A humanoid robot's two hip mounts must be tied together and carry the drive that turns its trunk, which puts up to 120 N m of twist and 77 N m of fore-and-aft bending into this part. With x forward, y left and z up from the midpoint between the hip pitch axes, the mounts offer a flat at z = 48 mm with M5 threads at (x, y) = (−55, ±18.5), (40, ±12), (−40, ±46) and (24, ±46), and the upright drive, 88 mm across and 76 mm long, has its axis at x = −8, its output face at z = 125, a 66 mm pilot with its shoulder at z = 118.5, and six M3 threads evenly spaced on a 77 mm circle, two of them straight out to the sides. Its cable leaves rearward at the foot, a circuit board screws on from behind at x = −63, y = ±28, z = 53, a front cover screws on from each side at x = 0, z = 100, y = ±51, and 50 frames are needed a year.

The drive hangs from its front face, so the frame is a ring at the top, two columns, and a foot plate, all milled from one piece of 7075. That leaves only two joints between the drive and the hips: the ring's screws and the foot plate's.

The top ring is 6 mm thick, with the 66 mm pilot bore and counterbored M3 holes. An 89 mm bore below it clears the barrel by 0.5 mm all round and cuts the 102 mm wide block into two columns, 40 mm deep and 6.5 mm thick at their thinnest. Taken as 6.5 mm throughout, they see 77,000 × 20 / (2 × 6.5 × 40³/12) = 22 N/mm² in bending. The twist pushes one column forward and the other back with 120,000 / 95.5 = 1,257 N, which over the 62.5 mm between plate and ring adds at most 1,257 × 62.5 × 20 / (6.5 × 40³/12) = 45 N/mm². The total of 67 N/mm² is far below the 400 N/mm² or so at which thick 7075 plate yields.

The foot plate is 8 mm thick and rings the drive's lower end. A 26 mm gap at the rear lets the cable out. M3 threads in the plate's rear edge take the board, and those in the columns take the cover.

The model, in CadQuery:

```python
"""Pelvis frame. Ties the two hip mounts together, and carries the waist's yaw drive on two columns."""

import cadquery as cq

WAIST_X = -8
WAIST_YAW_FACE = 125
LEAD = 0.4  # lead-in chamfer
RUN = 0.5  # between faces that turn on each other
CLEAR = {3: 3.4, 5: 5.5}  # ISO 273, medium

LARGE = dict(d=88, length=76, nose=6.5, boss=66, mount=(3, 77, 6), window=26)
MOUNT_HEAD = {3: (6, 3)}
HIP_TOP = 48  # the flat on which the pelvis frame stands
HIP_BOLTS = [(WAIST_X + x, y) for x, y in ((-47, 18.5), (48, 12), (-32, 46), (32, 46))]
PELVIS_BOARD_Z = 77
PELVIS_BOARD_HOLES = [(-28, -24), (28, -24)]
PELVIS_REAR = -63
SHIELD_SCREW = (0, 100)
COLUMN_Y = 51

top = WAIST_YAW_FACE - RUN
back = WAIST_YAW_FACE - LARGE["nose"]
screw, circle, count = LARGE["mount"]
head, sunk = MOUNT_HEAD[screw]

base_plane = cq.Workplane("XY", origin=(0, 0, HIP_TOP))
back_plane = cq.Workplane("XY", origin=(WAIST_X, 0, back))
top_plane = cq.Workplane("XY", origin=(WAIST_X, 0, top))

part = (
    base_plane
    .polyline([(WAIST_X + x, y) for x, y in ((54, 18), (36, 52), (-38, 52), (-55, 34), (-55, -34), (-38, -52), (36, -52), (54, -18))])
    .close()
    .extrude(8)
    .edges("|Z")
    .fillet(6)
)
columns = base_plane.center(WAIST_X, 0).rect(40, 2 * COLUMN_Y).extrude(top - HIP_TOP)
flange = back_plane.circle((LARGE["d"] + 2) / 2).extrude(top - back)
part = part.union(columns).union(flange)

# Room for a drive's barrel, the bore for its cap's pilot, and counterbored holes for its screws.
part = part.cut(back_plane.circle((LARGE["d"] + 1) / 2).extrude(-LARGE["length"]))
part = part.cut(back_plane.circle(LARGE["boss"] / 2).extrude(top - back))
part = (
    part.edges("%CIRCLE")
    .filter(lambda e: abs(e.radius() - LARGE["boss"] / 2) < 0.01 and abs(e.Center().z - back) < 0.01)
    .chamfer(LEAD)
)
part = (
    part.copyWorkplane(top_plane)
    .polarArray(circle / 2, 180 / count, 360, count)
    .cboreHole(CLEAR[screw], head, sunk, top - back)
)

# cable way
part = part.cut(
    base_plane
    .center((PELVIS_REAR + WAIST_X) / 2, 0)
    .rect(WAIST_X - PELVIS_REAR, LARGE["window"])
    .extrude(8)
)

part = part.cut(
    base_plane
    .pushPoints([(x, side * y) for x, y in HIP_BOLTS for side in (1, -1)])
    .circle(CLEAR[5] / 2)
    .extrude(8)
)
part = part.cut(
    cq.Workplane("YZ", origin=(PELVIS_REAR, 0, 0))
    .pushPoints([(y, PELVIS_BOARD_Z + z) for y, z in PELVIS_BOARD_HOLES])
    .circle(3 / 2)
    .extrude(9)
)
part = part.cut(
    cq.Workplane("XZ")
    .pushPoints([SHIELD_SCREW])
    .circle(3 / 2)
    .extrude(COLUMN_Y + 10, both=True)
)

result = part
```
